Under a robot's turning shoulder, a lug must end the swing of the base axis. Heights run down from the shoulder's underside, radii from the axis.

- Shoulder: a round-ended pocket, 50 mm along the swing, 16 mm wide and 5 mm deep, centred at radius 94. Two M4 threads in its floor, 34 mm apart.
- The lug meets a sliding tooth that spans 4.5° to each side of its middle, radius 92 to 101.75, from 1 mm down.
- Contact must come at 172° of swing each way, with the tooth's middle opposite the lug's zero position.
- Crash force: 7.5 kN along the swing, either way.
- Keep clear of a fixed plate 12 mm down, screw heads out to radius 85, and a wall at radius 104.
- 150 a year.

The angle comes first: 180 − 172 − 4.5 leaves 3.5° to each side, so the lug is a wedge about 11.5 mm wide at radius 94. Its flanks are radial and meet the tooth flat.

It reaches 11 mm down, 1 mm short of the fixed plate, and overlaps the tooth by 10 mm. The force acts 6 mm below the shoulder. At the root that gives 7,500 × 6 / (15.9 × 11.5² / 6) = 128 MPa, comfortable for 7075-T6.

Screws should not carry the crash in shear. A foot, 49.9 × 15.9 × 5 mm, fills the pocket, and its round end pushes on the casting with 7,500 / (16 × 5) = 94 MPa. The two countersunk M4 screws only stop it from tipping, with about 1.5 kN on one of them.

Lug and foot are milled from one block.

CAD program (CadQuery, mm):

```python
"""Stop lug."""

import math
import cadquery as cq

CLEAR = {3: 3.4, 4: 4.5, 5: 5.5, 6: 6.6, 8: 9}


def fall(length, angle):
    return length * math.tan(math.radians(angle))


STOP_HEAD, STOP_PLAY = 5, 0.1  # the thickness of the foot, and what comes off the pocket's length and width
J1_STOP_R = 94
LUG_HALF = 3.5
LUG_FOOT = (50, 16)
LUG_HIGH = 11
LUG_SCREWS = [(J1_STOP_R, y) for y in (-17, 17)]
LUG_SINK = 2 * (1.12 * 4 + 0.1)


def lug_outline():
    near, far = (J1_STOP_R + way * (LUG_FOOT[1] - STOP_PLAY) / 2 for way in (-1, 1))
    return [(near, -fall(near, LUG_HALF)), (far, -fall(far, LUG_HALF)), (far, fall(far, LUG_HALF)), (near, fall(near, LUG_HALF))]


def make_stop_lug():
    """It is built about the base axis, with the shoulder's underside at z = 0 and z up: the foot lies above zero, the lug below."""
    foot = (
        cq.Workplane("XY")
        .center(J1_STOP_R, 0)
        .slot2D(LUG_FOOT[0] - STOP_PLAY, LUG_FOOT[1] - STOP_PLAY, 90)
        .extrude(STOP_HEAD)
    )
    lug = cq.Workplane("XY").polyline(lug_outline()).close().extrude(-LUG_HIGH)
    underside = cq.Plane(origin=(0, 0, 0), xDir=(1, 0, 0), normal=(0, 0, -1))
    return (
        foot.union(lug)
        .copyWorkplane(cq.Workplane(underside))
        .pushPoints(LUG_SCREWS)
        .cskHole(CLEAR[4], LUG_SINK, 90)
    )


result = make_stop_lug()
```
